An engine belt turns a coolant pump through this pulley. Positions are measured along the shaft from the engine block's face.

- Belt: the flat back of an eight-rib belt, 28.5 mm wide, centred at 57.25 mm, on a diameter of 80 mm.
- Shaft: 15.918 mm h5, hardened, with its end at 85.5 mm and a 0.8 mm chamfer. The joint must carry 10 Nm at a cold start.
- Fixed bearing nose round the shaft: 45 mm across up to 50 mm, then 40 mm across, ending at 67 mm. Ribs beside it reach a radius of 28 mm at 38 mm and spread further behind that.
- Nothing may stand beyond 95 mm.
- Belt pull 1,000 N; up to 5,000 rpm; run-out 0.2 mm at most.
- Outdoor machine, -40 to 110 °C.

Make 40,000 a year.

The belt runs over the fixed nose, so the pulley is a cup with its web in front. The web's inner face is at 69 mm, 2 mm clear of the nose, and the 68.5 mm mouth clears the ribs by 6 mm.

A 7.5 mm web alone would rock, as the belt pulls 15.5 mm behind its middle, so a 32 mm hub stands 9 mm forward. It ends flush with the shaft, and a flat press ram therefore sets the belt line. The bore is 15.885 mm H6, 0.014 to 0.033 mm tight. Even the loosest fit holds about 40 Nm.

That hub is why I cast the pulley in ductile iron. A thin collar drawn from sheet would yield at the tight end of the fit. The rim is 5.75 mm thick at the mouth and thickens inward with 2° of draft. It is 38.5 mm wide, so the belt has about 4 mm of flat face to spare on each side. Belt face and bore are finished in one holding.

CAD program (CadQuery, mm):

```python
"""Pulley. z runs forward along the shaft from the cup's mouth, which is 38 mm from the engine block's face."""

import math
import cadquery as cq

CAST_FILLET = 3
PULLEY_D = 80
PULLEY_W = 38.5
PULLEY_MOUTH_D = 68.5
PULLEY_CHAMFER = 0.8
WEB_T, PULLEY_DRAFT = 7.5, 2  # the inside is turned too, for balance
PULLEY_HUB_D, PULLEY_HUB_OUT, PULLEY_HUB_FILLET = 32, 9, 1
PULLEY_BORE = 15.885  # 5/8 in reamer 0.01 over; H6 on h5 is 0.014 to 0.033 tight, so the hub stays elastic


def tan(degrees):
    return math.tan(math.radians(degrees))


def turned(points):
    """A solid of revolution about z from (radius, z) points."""
    return cq.Workplane("XZ").polyline(points).close().revolve(360, (0, 0, 0), (0, 1, 0))


def rims(part, *places):
    """The round edges at the given (radius, z) places."""
    return part.edges("%CIRCLE").filter(
        lambda e: any(abs(e.radius() - radius) < 0.01 and abs(e.Center().z - z) < 0.01 for radius, z in places)
    )


floor, end = PULLEY_W - WEB_T, PULLEY_W + PULLEY_HUB_OUT
floor_r, hub_r = PULLEY_MOUTH_D / 2 - floor * tan(PULLEY_DRAFT), PULLEY_HUB_D / 2
pulley = turned([(PULLEY_MOUTH_D / 2, 0), (PULLEY_D / 2, 0), (PULLEY_D / 2, PULLEY_W), (hub_r, PULLEY_W), (hub_r, end), (PULLEY_BORE / 2, end),
                 (PULLEY_BORE / 2, floor), (floor_r, floor)])
pulley = rims(pulley, (floor_r, floor)).fillet(CAST_FILLET)
pulley = rims(pulley, (hub_r, PULLEY_W)).fillet(PULLEY_HUB_FILLET)
pulley = rims(pulley, (PULLEY_D / 2, 0), (PULLEY_D / 2, PULLEY_W), (hub_r, end), (PULLEY_BORE / 2, floor)).chamfer(PULLEY_CHAMFER)

result = pulley
```
